On top of a ground station's mast, a weatherproof radio box has to be held upright above a flat plate. Take the mast's centre on the plate's top as datum. The box is 92 deep, 110 wide and 188 high; its back face is at x 24 and its underside 21 mm above the plate. An 18 mm cable gland hangs from it at x -26, y -32, almost down to the plate. Screws of 3.5 mm go down into the mast's head at x -8, y ±14, and into the box's back at y ±14, 75 mm up. The box weighs about 0.8 kg and may be pushed with 40 N at mid-height while the station is set up outdoors. Ten a year.

One face is flat on the plate and the other flat on the box's back, so an angle bent from sheet does the job. It is 3 mm aluminium 5052, which bends cold without cracking, laser-cut flat and painted.

The foot runs from x -30 to the bend under the box, and the upright stands 95 mm high, 20 mm past its screws. The width is 44 mm: enough for screws 28 mm apart, and 1 mm clear of the cable gland.

A push of 40 N at 115 mm is 4.6 N m. At the foot's screw row, 36 mm of width remains beside the two 4 mm holes, and 4.6 N m over 36 × 3² / 6 = 54 mm³ is 85 MPa, less than half the yield. The bend has a 4 mm inside radius.

The part in FreeCAD (millimetres):

```python
"""Radio bracket."""

import math

import FreeCAD as App
import Part
from FreeCAD import Vector

RADIO_BOX = (92, 110, 188)
RADIO_OFFSET = -22
HEAD_SCREWS = [(-8, -14), (-8, 14)]
BRACKET_T, BRACKET_R, BRACKET_W, BRACKET_TOE, BRACKET_H = 3, 4, 44, -30, 95
RADIO_BACK = RADIO_OFFSET + RADIO_BOX[0] / 2
BRACKET_SCREWS = [(-14, 75), (14, 75)]


def point(x, z):
    return Vector(x, -BRACKET_W / 2, z)


def bend(radius):
    """Quarter arc from the foot up to the back."""
    x, z = RADIO_BACK - BRACKET_R, BRACKET_T + BRACKET_R
    d = radius * math.sqrt(0.5)
    return Part.Arc(point(x, z - radius), point(x + d, z - d), point(x + radius, z)).toShape()


outer = bend(BRACKET_R + BRACKET_T)
inner = bend(BRACKET_R)
bend_x, bend_z = RADIO_BACK - BRACKET_R, BRACKET_T + BRACKET_R
back = RADIO_BACK + BRACKET_T

profile = Part.Wire([
    Part.makeLine(point(BRACKET_TOE, 0), point(bend_x, 0)),
    outer,
    Part.makeLine(point(back, bend_z), point(back, BRACKET_H)),
    Part.makeLine(point(back, BRACKET_H), point(RADIO_BACK, BRACKET_H)),
    Part.makeLine(point(RADIO_BACK, BRACKET_H), point(RADIO_BACK, bend_z)),
    inner,
    Part.makeLine(point(bend_x, BRACKET_T), point(BRACKET_TOE, BRACKET_T)),
    Part.makeLine(point(BRACKET_TOE, BRACKET_T), point(BRACKET_TOE, 0)),
])
bracket = Part.Face(profile).extrude(Vector(0, BRACKET_W, 0))

holes = [Part.makeCylinder(2, 4 * BRACKET_T, Vector(x, y, -2 * BRACKET_T)) for x, y in HEAD_SCREWS]
holes += [
    Part.makeCylinder(2, 4 * BRACKET_T, Vector(RADIO_BACK - 2 * BRACKET_T, y, z), Vector(1, 0, 0))
    for y, z in BRACKET_SCREWS
]
bracket = bracket.cut(holes)

result = bracket
Part.show(result)
```
